Behind a monorail, two cam rollers hang under a carriage's aluminium top plate and keep it from tipping; each needs a distance piece between plate and roller, 120 a year in all. The roller's upper face is 16 mm below the plate, and it is clamped up by a 3/8 inch bolt through a slot 10.2 mm wide. The roller's fixed inner ring is 25 mm across and 20.6 mm long; around it turns a tyre of 31.75 mm, set back 0.8 mm from the ring's face. The rail pushes sideways on the roller's middle with 720 N, and the air carries grinding dust.

The push acts 16 + 10.3 = 26.3 mm below the plate and makes 19 N m there. Carried by the bolt's 9.5 mm shank alone, that is about 220 MPa of bending. A wide ring, clamped hard between plate and roller, takes the moment over its faces and leaves the bolt mainly in tension.

So the ring is 25.4 mm across, just over the roller's inner ring, and the tyre's set-back keeps it from rubbing. It also bridges the slot, with 7.6 mm of bearing on each side. The bore is 10.2 mm, for easy fitting over the bolt. Height is the gap, 16 mm.

It is turned from free-cutting steel 11SMnPb30 bar and zinc plated against rust.

The model, in CadQuery:

```python
"""Roller spacer."""

import cadquery as cq

IN = 25.4
UNC_3_8_FREE = 10.2
SPACER_D = IN
SPACER_H = 16
outer = SPACER_D
bore = UNC_3_8_FREE
height = SPACER_H

result = cq.Workplane("XY").circle(outer / 2).circle(bore / 2).extrude(height)
```
